We mount a framed solar panel on the sheet roof of a small rover and need the piece that joins them, one under each half of the panel. That makes 20 a year.

Take the middle of the panel's 200 mm length as datum. The frame's lower flange is 1.5 mm thick and has 4.5 mm holes 92 mm to each side, with room for nuts above it. The roof is 1 mm aluminium with 4.5 mm holes 60 mm to each side on the same line; its screws are driven from inside the body. The roof is flat from 88 mm ahead of the datum to 97 mm behind it, and folds down beyond. Between the two hole pairs the panel is open underneath.

Air must pass between panel and roof, and nothing but the piece itself may press on the roof's paint. Someone may lean on the panel's edge with 100 N. It lives outdoors.

The two hole patterns lie 32 mm apart, so one flat bar can serve both and spread a leaning hand's 100 N along the roof. Four separate spacers would press on thin sheet at four spots.

The bar is laser-cut from 4 mm aluminium, 199 x 18 mm with 3 mm corners, then anodised. Its thickness is the air gap, and it gives an M4 thread more than five turns. The roof's screws run up into threads 60 mm from the middle, so no nuts are needed there.

The panel's screws must go in from below before the bar meets the roof. Their holes, 92 mm from the middle, are countersunk to 9 mm on the underside. The sink is 2.25 mm deep and leaves 1.75 mm of full hole above it. The heads lie flush, and the bar sits flat on the paint between the roof's folds. Its ends stand out 11.5 mm past the front fold and 2.5 mm past the rear one.

The model, in CadQuery:

```python
"""Panel rail. Spaces the panel off the roof."""

import cadquery as cq


def grid(dx, dy, x=0, y=0):
    """The corners of a rectangle dx by dy round (x, y)."""
    return [(x + i * dx / 2, y + j * dy / 2) for i in (-1, 1) for j in (-1, 1)]


CLEAR_M4 = 4.5
SINK_M4 = 9  # ISO 10642 head
PANEL_L = 200
PANEL_FLANGE = 16
RAIL_W, RAIL_T, RAIL_Y, RAIL_PITCH = 18, 4, 100, 120
PANEL_HOLES = grid(PANEL_L - PANEL_FLANGE, 2 * RAIL_Y)

rail = (
    cq.Workplane("XY")
    .rect(PANEL_L - 1, RAIL_W)
    .extrude(RAIL_T)
    .edges("|Z")
    .fillet(3)
    .faces(">Z")
    .workplane(origin=(0, 0, 0))
    .pushPoints([(k * RAIL_PITCH / 2, 0) for k in (-1, 1)])
    .hole(4)
    .faces("<Z")
    .workplane(origin=(0, 0, 0))
    .pushPoints([(x, 0) for x, y in PANEL_HOLES if y > 0])
    .cskHole(CLEAR_M4, SINK_M4, 90)
)

result = rail
```
